A 1:12 radio-controlled buggy has an open cabin with two dummy bucket seats, which children will see and tug at.

Datum: the cabin floor is z = 0, x points forward, and y = 0 is the seat's centre line.

- The floor is flat and 1.2 mm thick. It has 2.6 mm holes at x = 6 and x = 24 on the centre line, which can be reached from below before the cabin is fitted.
- A bulkhead rises behind from x = −21.5 and leans back by 4°. The dashboard starts at x = 42.
- There is 18 mm free on each side of the centre line, and 54 mm of height.
- It must stay on under a 90 N pull.
- It should weigh little and show no fixings from above.
- 200,000 are needed a year.

The seat is only for show, but it must resist a 90 N tug. I mould it in ABS as a shell of about 1.2 mm, and 2.5 mm round the cushion, open below, so one core fills both cushion and back and it draws straight up.

Two bosses stand inside over the floor's holes, 4.6 mm across at the floor, with pilots for 2.2 mm tapping screws from below. The worst tug at the headrest, 50 mm up, is forward and up: it acts 67 mm from the seat's front edge, tips the seat about it and pulls the rear screw with 90 × 67 / 26 = 232 N. Over 3.5 mm of full thread that is just under 10 MPa, which ABS bears.

A cushion of 1.2 mm would not bear it. The rear boss hangs only from the top, and 232 N would bend so thin a skin to about 140 MPa round the boss, taken as a plate held 9 mm out; ABS yields at about 45 MPa. So the cushion's top and sides are thickened inward to 2.5 mm, which brings this down to 32 MPa and adds about 2 g.

The base is 33.2 mm wide in the 36 mm space. The back narrows upward to a headrest at 53 mm. Side bolsters, a raised back pad and three shallow grooves across the cushion make it read as a racing seat. All of them leave the mould without slides. Upright sides on the back pad would lie along the draw and scuff, so they have 1° of draft. Solid bolsters on the back, 4 mm wide and some 7 mm deep, would sink: the core rises into them and leaves walls of about 1.2 mm. Only their top 5 mm, too slim for the core, is solid, and less than 3 mm thick. The low bolsters along the cushion stay solid, because they stiffen the edges of its top. They are about 4 mm thick on a 2.5 mm wall and may sink slightly, which I accept on a dummy seat.

The part in build123d (millimetres):

```python
"""Seat. A bucket seat, hollow from below; it stands on z = 0."""

from functools import cache
from math import radians, tan
from build123d import *

COVER = 1.2
DRAFT = 1
SMALL_PILOT = 1.7
SIDES = (1, -1)
CUT = Mode.SUBTRACT
KEEP = Mode.INTERSECT
WHEEL_Y = 84
SEAT_SCREW_X = (6, 24)
SEAT_ROWS = ((0, -20, 0, 16.6), (18, -19.4, -4.6, 16.4), (35, -18.6, -7.6, 15.4), (39.5, -18.2, -8.4, 12.6))  # z, back, front, half width
CUSHION, CUSHION_TOP, HEADREST_TOP = (-8, 32, -16, 16), 8.6, 53
CUSHION_T = 2.5  # the rear screw's boss pulls on the cushion's top
BOLSTER_CORE = ((-1.2, 13.2, -1, 6.2, 1.15), (-6, 13.15, 19, 5.2, 0.75), (-7.6, 12.9, 28, 2.7, 0.4))  # x, y, z and both radii of the hollow in a bolster of the back


def rectangle(x0, x1, y0, y1):
    return [(x0, y0), (x1, y0), (x1, y1), (x0, y1)]


def shrunk(points, by):
    """The outline moved inward, with mitred corners."""
    ring = [Vector(p) for p in points]
    way = 1 if sum(a.cross(b).Z for a, b in zip(ring, ring[1:] + ring[:1])) > 0 else -1
    normals = [Vector(0, 0, way).cross(b - a).normalized() for a, b in zip(ring, ring[1:] + ring[:1])]
    return [tuple(p + (m + n) * (by / (1 + m.dot(n))))[:2] for p, m, n in zip(ring, normals[-1:] + normals, normals)]


def outline(points, plane=Plane.XY, radius=0):
    with BuildSketch(plane) as sketch:
        add(Face(Wire.make_polygon(points)))
        if radius:
            fillet(sketch.vertices(), radius)
    return sketch.sketch


def faceted(*loops):
    """A ruled loft with flat faces through outlines whose edges are parallel."""
    sides = [(a[k - 1], a[k], b[k], b[k - 1]) for a, b in zip(loops, loops[1:]) for k in range(len(a))]
    return Solid(Shell([Face(Wire.make_polygon(p)) for p in (loops[0], loops[-1], *sides)])).fix()


def pad(points, z0, z1, taper=DRAFT, plane=Plane.XY):
    """The outline at z0, extruded to z1 with draft; it grows if taper is negative."""
    end = shrunk(points, abs(z1 - z0) * tan(radians(taper)))
    return faceted(*([plane.from_local_coords((*p, z)) for p in loop] for loop, z in ((points, z0), (end, z1))))


def block(x0, x1, y0, y1, z0, z1, taper=DRAFT):
    return pad(rectangle(x0, x1, y0, y1), z0, z1, taper)


def post(at, d, z0, z1, taper=DRAFT, plane=Plane.XY):
    """A round boss or hole of diameter d at z0, narrowing toward z1; it widens if taper is negative."""
    base = Plane(plane.from_local_coords((*at[:2], z0)), z_dir=plane.z_dir * (1 if z1 > z0 else -1))
    length = abs(z1 - z0)
    return Solid.make_cone(d / 2, d / 2 - length * tan(radians(taper)), length, base) if taper else Solid.make_cylinder(d / 2, length, base)


def pilot(at, d, z0, z1, plane=Plane.XY):
    """A screw's pilot hole from z0, with a lead-in and draft."""
    way = 1 if z1 > z0 else -1
    return [post(at, d + 0.08, z0 - way * 0.2, z1, 0.65, plane), post(at, d + 1, z0 - way * 0.2, z0 + way * 0.4, 45, plane)]


def flat(lists):
    return [item for items in lists for item in items]


def hump(x0, x1, y0, y1, height, front, rear, foot=-3):
    """A rounded side profile, carried across from y0 to y1, with draft on all its walls."""
    lean = tan(radians(DRAFT))
    with BuildPart() as part:
        with BuildSketch(Plane.XZ) as profile:
            add(Face(Wire.make_polygon([(x0 + foot * lean, foot), (x1 - foot * lean, foot), (x1 - height * lean, height), (x0 + height * lean, height)])))
            for end, radius in ((-1, front), (0, rear)):
                fillet(profile.vertices().filter_by(lambda v: abs(v.Y - height) < 1e-6).sort_by(Axis.X)[end], radius)
        extrude(amount=WHEEL_Y, both=True)
        add(block(x0 - 5, x1 + 5, y0 + foot * lean, y1 - foot * lean, foot, height + 1), mode=KEEP)
    return part.part


@cache
def seat_form(depth, cushion_depth):
    """The seat's body this far under its skin; the cushion has a depth of its own."""
    rows = [(z - depth * (k in (0, len(SEAT_ROWS) - 1)), *rest) for k, (z, *rest) in enumerate(SEAT_ROWS)]
    with BuildPart() as cushion:
        extrude(outline(shrunk(rectangle(*CUSHION), cushion_depth * 0.95), Plane.XY.offset(-cushion_depth), 5 - cushion_depth), CUSHION_TOP, taper=3)
        fillet(cushion.edges().group_by(Axis.Z)[-1], 3 - cushion_depth)
    with BuildPart() as headrest:
        extrude(outline(shrunk(rectangle(-17.9, -8.7, -10, 10), depth), Plane.XY.offset(33), 3.6 - depth), HEADREST_TOP - 33 - depth, taper=2)
        fillet(headrest.edges().group_by(Axis.Z)[-1], 2.2 - depth)
    with BuildPart() as form:
        loft([outline(shrunk(rectangle(back, front, -half, half), depth), Plane.XY.offset(z), 3.5 - depth) for z, back, front, half in rows], ruled=True)
        add([cushion.part, headrest.part])
    return form.part


lean = Plane((-2.4, 0, 9), x_dir=(0, 1, 0), z_dir=(1, 0, tan(radians(12))))
with BuildPart() as seat:
    add(seat_form(0, 0))
    with BuildSketch(lean):
        Polygon((-8.5, -2), (8.5, -2), (8.15, 18), (-8.15, 18), align=None)  # its sides have 1 degree of draft
        with Locations((0, 18)):
            Ellipse(8.15, 4)
    extrude(amount=1.1, both=True, taper=0)
    for side in SIDES:
        add(Solid.make_loft([Wire.make_ellipse(a, b, Plane((x, side * y, z))) for x, y, z, a, b in ((-1, 13.3, 5, 5.5, 2.2), (-4.2, 13.2, 19, 4.6, 1.9), (-7.9, 12.6, 33, 1.6, 1.2))]))
        add(hump(2, 29, side * 12.6 - 1.9, side * 12.6 + 1.9, 11.2, 3.5, 1, foot=6.5))
    add([block(x, x + 1, -9, 9, CUSHION_TOP + 0.1, CUSHION_TOP - 0.4, 20) for x in (10, 15, 20)], mode=CUT)
    add(seat_form(COVER, CUSHION_T), mode=CUT)
    add([Solid.make_loft([Wire.make_ellipse(a, b, Plane((x, side * y, z))) for x, y, z, a, b in BOLSTER_CORE], ruled=True) for side in SIDES], mode=CUT)
    add([post((x, 0), 4.6, 0, CUSHION_TOP - 1, -DRAFT) for x in SEAT_SCREW_X])
    add(flat(pilot((x, 0), SMALL_PILOT, 0, 6.5) for x in SEAT_SCREW_X), mode=CUT)

result = seat.part
```
